- The only button on a floor robot. Two lamps on the board below must shine through it.
- Depths count from the outer face of the panel that it sits in.
- Panel: 2.5 thick, hole Ø21.5. The button should be flush with it and can't come out through it.
- Deck under the panel: hole Ø25.6, from 2.5 to 5.5 deep.
- Board: face at 9.3 deep, with a tactile switch in the middle. The board also ends the stroke, which is 1.2.
- Return spring: Ø12 outside, 10.5 long when free, 0.74 N/mm. It stands on the board and should push with 2 N or more at rest.
- A rubber pad, Ø4 × 2, is glued under the button and works the switch.
- Indoors, dry; 200,000 a year.

Light has to pass and fingers press it for years, so it is moulded in translucent PC.

It is a cap of Ø21 with a 1.8 mm top. That leaves 7.5 mm down to the board, so the spring is squeezed by 3 mm and pushes with 3 × 0.74 = 2.2 N.

A flange of Ø25, 1.3 mm thick, catches under the panel with 1.75 mm of overlap and has 0.3 mm of play in the deck's hole. The skirt ends 1.2 mm above the board. A hard press therefore lands on the skirt's ring and not on the switch, while the rubber pad gives way.

The flange has one flat, 11.7 mm from the centre. The gate sits there, so its stub can't rub in the deck's hole.

CAD program (build123d, mm):

```python
"""Button, lying on its face: the panel's outer face is at z = 17.5, and z grows toward the board."""

from build123d import *

DRAFT = 0.6
THIN = 1.8
TOP = 17.5
DECK = 20
BUTTON_R = 10.5
BUTTON_TRAVEL = 1.2
BUTTON_BOARD_Z = 26.8


def rect(x0, x1, y0, y1, r=0):
    with BuildSketch() as sketch:
        with Locations(((x0 + x1) / 2, (y0 + y1) / 2)):
            Rectangle(abs(x1 - x0), abs(y1 - y0))
        if r:
            fillet(sketch.vertices(), r)
    return sketch.sketch


def poly(*corners):
    """A polygon; a third number rounds that corner."""
    points = [c[:2] for c in corners]
    turning = sum(a[0] * b[1] - a[1] * b[0] for a, b in zip(points, points[1:] + points[:1]))
    with BuildSketch() as sketch:
        Polygon(*(points if turning > 0 else points[::-1]), align=None)
        for x, y, r in (c for c in corners if len(c) == 3):
            fillet(sketch.vertices().sort_by_distance((x, y, 0))[0], r)
    return sketch.sketch


def prism(sketch, z0, z1, draft=DRAFT, end=0):
    """The sketch, drawn at z0 and extruded to z1; it narrows by the draft, and end is the radius of its far edge."""
    solids = []
    for face in sketch.faces():
        solid = extrude(face if face.normal_at().Z > 0 else -face, abs(z1 - z0), taper=draft, mode=Mode.PRIVATE).solid()
        if end:
            solid = solid.fillet(end, solid.edges().group_by(Axis.Z)[-1])
        solids.append(Pos(0, 0, z0) * (solid if z1 > z0 else solid.mirror(Plane.XY)))
    return solids


def pad(sketch, z0, z1, draft=DRAFT, on=Plane.XY, mode=Mode.ADD, end=0):
    add([on * solid for solid in prism(sketch, z0, z1, draft, end)], mode=mode)


def pocket(sketch, z0, z1, draft=DRAFT, on=Plane.XY, end=0):
    pad(sketch, z0, z1, draft, on, Mode.SUBTRACT, end)


def revolved(*profile):
    """A profile of (r, z) corners, revolved about z."""
    return revolve(Plane.XZ * poly(*profile), Axis.Z, mode=Mode.PRIVATE).solid()


def spin(*profile, at=((0, 0),), mode=Mode.ADD):
    solid = revolved(*profile)
    add([Pos(*place[:2]) * solid for place in at], mode=mode)


foot = BUTTON_BOARD_Z - BUTTON_TRAVEL
with BuildPart() as button:
    spin((0, TOP), (BUTTON_R - 0.05, TOP, 0.6), (BUTTON_R, DECK), (BUTTON_R + 2, DECK), (BUTTON_R + 2, DECK + 1.3), (BUTTON_R, DECK + 1.3), (BUTTON_R - 0.1, foot),
         (BUTTON_R - 1.4, foot), (BUTTON_R - 1.5, TOP + THIN), (0, TOP + THIN))
    pocket(rect(BUTTON_R + 1.2, 2 * BUTTON_R, -BUTTON_R, BUTTON_R), DECK, DECK + 1.3, 0)  # a flat keeps the gate off the deck's hole

result = button.part
```
